Two discs, one on each side of a fixed arm, turn a rubber track round at the front of a tracked chair; this is one disc, and 160 are needed a year. Measured from the belt's middle, the belt's drive lugs end at 19 mm and its guide lip begins at 54 mm, both 7 mm high, and the disc must keep the belt in line between them. A cover on the arm ends at 18.5 mm. The belt's inner face has to run at a radius of 114 mm, at about 140 rpm. The disc sits on a knurled aluminium hub, 56 mm across, from 20 to 52 mm. A hub flange of 64 x 4.5 mm and, at the other end, a 62 mm retaining ring hold it. It carries up to 2.7 kN radially, in mud and water.

Nylon wears well in grit against rubber, but it swells in the wet, and a grip on the hub doesn't survive that. So the disc is aluminium, hard-anodised 0.05 mm thick against the grit. Quartz is harder than that layer and wears it in time, so tread and flank are looked at whenever the belt is off. At this number I turn it from a sawn 6061-T6 slug rather than pay for a mould, and mill the dishes.

- **Tread:** 228 mm across and 32 mm wide, which leaves 1 mm to the lugs and 2 mm to the lip. The edge beside the lugs is broken by only 0.5 mm, because that square flank does the guiding; the edge toward the lip is rounded to 8 mm.
- **Bore:** 56.05 mm, which leaves 0.05 mm round the hub's knurl for retaining compound. A PA6 disc bored to 55.92 mm would grip the knurl by 0.08 mm while dry, but in the wet PA6 grows by 0.5 per cent or more, which opens the bore by about 0.28 mm and leaves the disc loose on its hub. Aluminium doesn't swell, but the disc weighs about 2.3 kg instead of 1 kg. Anodising closes the bore by 0.05 mm, so I turn it to 56.10 mm. The compound sets slowly on anodised aluminium, so it is used with its activator. Each face has a recess of 66 x 4.5 mm, for flange and ring. About 21 mm of bore stay in contact, and 2,700 / (21 x 56) is 2.3 MPa.
- **Dishes:** 10 mm deep on both faces, between 76 and 168 mm diameter. They leave a 12 mm web and take out about 0.95 kg. The rim stays 30 mm thick under the belt.

CAD program (build123d, mm):

```python
"""Idler wheel. It turns about Z; z = 0 is the face beside the lugs, 20 mm from the belt's middle, and z = 32 the face toward the lip."""

import math
from functools import cache
from build123d import *

WHEEL_R = 114
WHEEL_W = 32
WHEEL_EDGE = 8
DISH_IN_R, DISH_OUT_R, DISH_EDGE = 38, 84, 3
IDLER_DISH = 10
NAVE_D = 56
NAVE_PLAY = 0.05  # on the diameter after hard-anodising, for retaining compound
NAVE_SINK_D = 66
NAVE_SINK = 4.5
WAIST_EDGE = 0.5


def outline(*corners, plane=Plane.XY):
    """A sketch through (x, y) corners. A third number breaks that corner: a radius, or a chamfer if negative."""
    with BuildSketch(plane) as sketch:
        Polygon(*[c[:2] for c in corners], align=None)
        for x, y, size in (c for c in corners if len(c) > 2):
            corner = min(sketch.vertices(), key=lambda v: math.dist((v.X, v.Y), (x, y)))
            fillet(corner, size) if size > 0 else chamfer(corner, -size)
    return sketch.sketch


def half_section(*corners):
    """The half section of a round piece, through (diameter, z) corners."""
    return outline(*[(c[0] / 2, *c[1:]) for c in corners], plane=Plane.XZ)


def wheel_face(z, way, dish, edge=WHEEL_EDGE):
    """Half-section corners of a wheel's side, from its bore out to the tread."""
    return [(NAVE_D + NAVE_PLAY, z + way * NAVE_SINK, -0.8), (NAVE_SINK_D, z + way * NAVE_SINK), (NAVE_SINK_D, z, -0.5), (2 * DISH_IN_R, z, DISH_EDGE),
            (2 * DISH_IN_R, z + way * dish, DISH_EDGE), (2 * DISH_OUT_R, z + way * dish, DISH_EDGE), (2 * DISH_OUT_R, z, DISH_EDGE),
            (2 * WHEEL_R, z, edge)]


@cache
def make_idler_wheel():
    with BuildPart() as wheel:
        revolve(half_section(*wheel_face(0, 1, IDLER_DISH, -WAIST_EDGE), *reversed(wheel_face(WHEEL_W, -1, IDLER_DISH))), Axis.Z)
    return wheel.part


result = make_idler_wheel()
```
